This pressure-hull section of a 150 mm survey submersible spans 291 mm between seams, under 1.0 MPa of sea water and 18 kN of end load; 25 are needed a year, and a chassis slides in from behind, 133.4 mm across at a ring that stops 41 mm inside the aft seam, and shallow enough further forward to clear the sensor well. The section ahead ends in a 142 mm H8 bore, 22.5 deep, with a 2.5 mm dowel 4 mm proud at the top, 69.2 from the axis, and a sprung 2.5 mm bonding pin at the same radius, 45 degrees from the top toward starboard. The one behind brings a 141.9 mm spigot, 22 long, with seals and a notch, and takes the same dowel and pin from this section. Through these pins one anode further aft guards all four metal tubes of the hull. Counted from the front seam, an aluminium sensor well (79 mm across, 74.8 mm neck, shoulder 61.5 below the axis) is welded in from below at 60, a sonar has a 10 mm sealed stem at 115 and two M2.5 screws at 259, 10 each side of the keel line, and on top a 10 mm connector sits at 11 and a guard's M3 screws at 26 and 38.

Round seal faces call for turning, and 6061-T6 tube welds and machines well. A 3 mm wall sees 1.0 x 75 / 3 = 25 MPa, so pressure doesn't set the thickness; the fittings do. I keep 8 mm frames under every port and screw, and thin two bays between them, to 3 mm aft and to 4 mm round the well, where welding softens the metal. The frames' 134 mm bore passes the chassis with 0.3 mm a side.

The front spigot is 141.9 mm across and 22 mm long, with two grooves for 3 mm cord squeezed 18%. A flared notch in its tip finds the dowel. The aft end repeats the 142 mm bore, with a lead-in for the next seals.

The well's opening steps from 79.2 to 75 mm, so that the well stops on a ledge before it is welded. Welding distorts the tube, so spigot, aft bore and holes are finished afterwards. Then it is anodised and painted, with two places masked bare: the spot on the spigot's tip where the bonding pin ahead bears, and the hole for this tube's own pin. A coated spot would cut the section ahead off from the anode; a coated hole, this tube as well.

The model, in CadQuery:

```python
"""Main tube.

Stations run aft along +y from the vehicle's nose, so the front seam is at 271. The solid itself begins at its spigot's tip, 22 ahead of that seam.
Heights and radii count from the axis, with z up; clock angles run from the top toward starboard, which is -x.
"""

import math
import cadquery as cq

HULL_R = 75
SEAMS = (271, 562)
SEAM_EDGE = 0.4
FRAME_R = 67  # 8 mm frames take the blind screws and the ports
BAY_R, WELD_BAY_R = 72, 71  # 3 mm wall between the frames, 4 mm round the log well
BAY_RAMP = 5
MAIN_BAYS = ((314, 375, WELD_BAY_R), (436, 522, BAY_R))
SOCKET_D, SOCKET_L = 142, 22.5  # H8
SPIGOT_D, SPIGOT_L = 141.9, 22
HULL_GROOVES, HULL_GROOVE_W, HULL_GROOVE_DEEP = (5.5, 12.5), 4.15, 2.45  # 3 mm cord, squeezed 18%
KEY_D = 2.5
KEY_R = 69.2
KEY_DEEP = 6
KEY_PRESS = 0.02
NOTCH_W, NOTCH_DEEP, NOTCH_FLARE = 2.7, 3.8, (2, 2.2)  # the flare, across and deep, finds a dowel 2 degrees aside
PRY_SLOT, PRY_FLOOR = (10, 4), 0.25  # two slots at each seam take a 10 mm lever; their floor is this far above the spigot
INDEX_MARK, INDEX_DEEP = (14, 1), 0.3  # a line across each seam, under an array or on the keel line
BLIND_TAP = 5.4  # thread that stays inside a frame
RECESS_DEEP, RECESS_OVER = 1.15, 4  # room for 1.5 mm cord round a port's thread
STEM_D, STEM_SINK_D = 10, 11.6
NUT_SEAT_D, NUT_SEAT_R = 16.5, 67.2  # spot faces in the bore, under the nuts of stems and connectors
BOND_CLOCK = 45
GUARD_SEAT_Z = 74.4
GUARD_SCREW_Y = (297, 309)
GUARD_FLAT_Y, GUARD_FLAT_W = (282, 308), 20
ARRAY_CLOCK = 106
ARRAY_SCREW_X = 10
SHOULDER_SUNK = 0.3
BELLY_SCREW_Y, BELLY_STEM_Y = 530, 386
LOG_Y = 331
LOG_D = 79
WELL_NECK_D, WELL_SHOULDER_Z = 74.8, -61.5  # the well stops on a ledge in the tube's wall
PITCHES = {2.5: 0.45, 3: 0.5}  # ISO 261

FRONT, AFT = SEAMS
TIP = FRONT - SPIGOT_L
SOCKET_FLOOR = AFT - SOCKET_L


def wall(y, clock, r):
    """A workplane at a station, clock angle and radius, with its z pointing outward."""
    s, c = math.sin(math.radians(clock)), math.cos(math.radians(clock))
    return cq.Workplane(cq.Plane(origin=(-r * s, y, r * c), xDir=(c, 0, s), normal=(-s, 0, c)))


def skin(across):
    """Height of the hull's skin to one side of its crown."""
    return math.sqrt(HULL_R**2 - across**2)


def blind(d, depth):
    """Core diameter, thread diameter, thread depth and core depth of a blind tapped hole."""
    return d - PITCHES[d], d, depth, depth + 1.6 * PITCHES[d]


def bay(start, end, r):
    """Corners of a stretch of thinner wall between two frames."""
    return [(FRAME_R, start), (r, start + BAY_RAMP), (r, end - BAY_RAMP), (FRAME_R, end)]


# a spigot with two grooves in front, a socket with a 15 degree lead-in aft
spigot_r, socket_r = SPIGOT_D / 2, SOCKET_D / 2
groove_r = socket_r - HULL_GROOVE_DEEP
outer = [(spigot_r - 0.6, TIP), (spigot_r, TIP + 1.5)]
for y in HULL_GROOVES:
    start, end = TIP + y, TIP + y + HULL_GROOVE_W
    outer += [(spigot_r, start), (groove_r, start), (groove_r, end), (spigot_r, end)]
outer += [
    (spigot_r, FRONT),
    (HULL_R - SEAM_EDGE, FRONT),
    (HULL_R, FRONT + SEAM_EDGE),
    (HULL_R, AFT - SEAM_EDGE),
    (HULL_R - SEAM_EDGE, AFT),
]
inner = [(FRAME_R + 0.8, TIP), (FRAME_R, TIP + 0.8)]
for stretch in MAIN_BAYS:
    inner += bay(*stretch)
inner += [(FRAME_R, SOCKET_FLOOR), (socket_r, SOCKET_FLOOR), (socket_r, AFT - 3), (socket_r + 0.8, AFT)]
tube = cq.Workplane("XY").polyline(outer + inner[::-1]).close().revolve(360, (0, 0, 0), (0, 1, 0))

# the flared notch in the spigot's tip that takes the dowel of the tube ahead
side = [(NOTCH_W / 2 + NOTCH_FLARE[0], 0), (NOTCH_W / 2, NOTCH_FLARE[1]), (NOTCH_W / 2, NOTCH_DEEP)]
tube = tube.cut(
    cq.Workplane("XY", origin=(0, TIP, KEY_R))
    .polyline(side + [(-x, y) for x, y in side[::-1]])
    .close()
    .extrude(7, both=True)
)

# flat under the guard
tube = tube.cut(
    wall(sum(GUARD_FLAT_Y) / 2, 0, GUARD_SEAT_Z)
    .slot2D(GUARD_FLAT_Y[1] - GUARD_FLAT_Y[0] + GUARD_FLAT_W, GUARD_FLAT_W, 90)
    .extrude(2)
)

# pry slots in the front shoulder, and index marks at both ends
for clock in (ARRAY_CLOCK, -ARRAY_CLOCK):
    tube = tube.cut(wall(FRONT, clock, spigot_r + PRY_FLOOR).slot2D(sum(PRY_SLOT), PRY_SLOT[1]).extrude(6))
for y in SEAMS:
    tube = tube.cut(wall(y, ARRAY_CLOCK, HULL_R - INDEX_DEEP).slot2D(sum(INDEX_MARK), INDEX_MARK[1], 90).extrude(6))

# opening of the log well
tube = tube.cut(wall(LOG_Y, 180, -WELL_SHOULDER_Z).circle((LOG_D + 0.2) / 2).extrude(20))
tube = tube.cut(wall(LOG_Y, 180, HULL_R).circle((WELL_NECK_D + 0.2) / 2).extrude(-22))

# reamed holes in the socket's floor, for the key and the bond
key_r = (KEY_D - KEY_PRESS) / 2
core_r = 2.3 / 2
key_hole = [
    (0, 0),
    (key_r, 0),
    (key_r, -KEY_DEEP),
    (core_r, -KEY_DEEP),
    (core_r, -KEY_DEEP - 0.6),
    (0, -KEY_DEEP - 0.6 - 0.6 * core_r),
]
for clock in (0, BOND_CLOCK):
    a = math.radians(clock)
    tube = tube.cut(
        cq.Workplane("XY", origin=(-KEY_R * math.sin(a), SOCKET_FLOOR, KEY_R * math.cos(a)))
        .polyline(key_hole)
        .close()
        .revolve(360, (0, 0, 0), (0, 1, 0))
    )

# sunk shoulders and blind screws at the belly
belly = wall(BELLY_SCREW_Y, 180, skin(ARRAY_SCREW_X) - SHOULDER_SUNK)
belly_screws = [(-ARRAY_SCREW_X, 0), (ARRAY_SCREW_X, 0)]
tube = tube.cut(belly.pushPoints(belly_screws).circle(2).extrude(2))
tube = tube.copyWorkplane(belly).pushPoints(belly_screws).cboreHole(*blind(2.5, BLIND_TAP - 0.6 - SHOULDER_SUNK))

# nut seats in the bore, behind the belly's stem and the probe's port
for y, clock in ((BELLY_STEM_Y, 180), (GUARD_FLAT_Y[0], 0)):
    tube = tube.cut(wall(y, clock, NUT_SEAT_R).circle(NUT_SEAT_D / 2).extrude(-2))

# the belly's stem
tube = tube.copyWorkplane(wall(BELLY_STEM_Y, 180, HULL_R)).cskHole(STEM_D, STEM_SINK_D, 90, depth=10)

# the guard's screws
for y in GUARD_SCREW_Y:
    tube = tube.copyWorkplane(wall(y, 0, GUARD_SEAT_Z)).cboreHole(*blind(3, BLIND_TAP - 0.6))

# the probe's port, with the recess for its O-ring: the connector is aimed, and then held by a nut
tube = tube.copyWorkplane(wall(GUARD_FLAT_Y[0], 0, GUARD_SEAT_Z)).cboreHole(10.2, 10 + RECESS_OVER, RECESS_DEEP, depth=10)

result = tube.translate((0, -TIP, 0))
```
